Inside the terminal box of a 230 V three-phase pump motor, six studs join the supply to the winding. Your part holds and insulates them; we need 20,000 a year.

The studs are brass M4 x 16 hexagon screws, heads down, 7 mm across flats and 2.8 mm high. Each is clamped by a nut from above, and a second nut holds the cable lugs. The heads are then out of reach. Three brass links, 9 mm wide with holes 15 mm apart, join the studs in pairs for delta, or three in a row for star.

The board stands on two posts, 9 mm in diameter and 56 mm apart, each with an M4 thread. The earthed casting is 7.5 mm below their tops. The box round them is 70 mm square inside.

A loose nut can make a stud hot, and the box may be damp.

The board must insulate six studs and stop them turning while their nuts are tightened from above. It is pressed in bakelite, a thermoset: it does not melt when a loose joint heats a stud, and creeps little under a tight nut.

The studs stand in two rows of three, 15 mm apart both ways, so one link fits across the rows for delta and along a row for star. Neighbouring links are then 6 mm apart.

Each head sits in a hexagon pocket, 7.2 mm across flats at its floor, which keeps it from turning. A 4 mm web above the pocket is clamped between head and nut. The pockets are 6 mm deep, so the heads end 3.2 mm above the board's underside and over 10 mm above the casting.

The block is 32 x 44 x 10 mm, with two 4 mm ears for the posts. Sides and pockets have 1.5° of draft for the press tool.

The model, in CadQuery:

```python
"""Terminal board."""

import math

import cadquery as cq

POST_D = 9
BOARD_SCREWS = 56
BOARD_W, BOARD_L, BOARD_H, BOARD_WEB, BOARD_EAR = 32, 44, 10, 4, 4
STUD_PITCH = 15
TERMINALS = [(sx * STUD_PITCH / 2, k * STUD_PITCH) for sx in (1, -1) for k in (-1, 0, 1)]


def board_body():
    """Hexagon pockets keep the six studs from turning"""
    outline = cq.Sketch().rect(BOARD_W, BOARD_L).vertices().fillet(3)
    board = cq.Workplane("XY").placeSketch(outline).extrude(BOARD_H, taper=1.5)
    ears = (
        cq.Workplane("XY")
        .slot2D(BOARD_SCREWS + POST_D + 1, POST_D + 1, 90)
        .extrude(BOARD_EAR, taper=1.5)
    )
    # The pockets are 3.6 to a flat at the web and widen towards the underside
    depth = BOARD_H - BOARD_WEB
    mouth = 3.6 + depth * math.tan(math.radians(1.5))
    pockets = (
        cq.Workplane("XY")
        .pushPoints(TERMINALS)
        .polygon(6, 2 * mouth / math.cos(math.pi / 6))
        .extrude(depth, taper=1.5)
    )
    return board.union(ears).cut(pockets)


holes = (
    cq.Workplane("XY")
    .pushPoints([*TERMINALS, (0, BOARD_SCREWS / 2), (0, -BOARD_SCREWS / 2)])
    .eachpoint(lambda loc: cq.Solid.makeCone(2.3, 2.1, BOARD_H).moved(loc))
)

result = board_body().cut(holes)
```
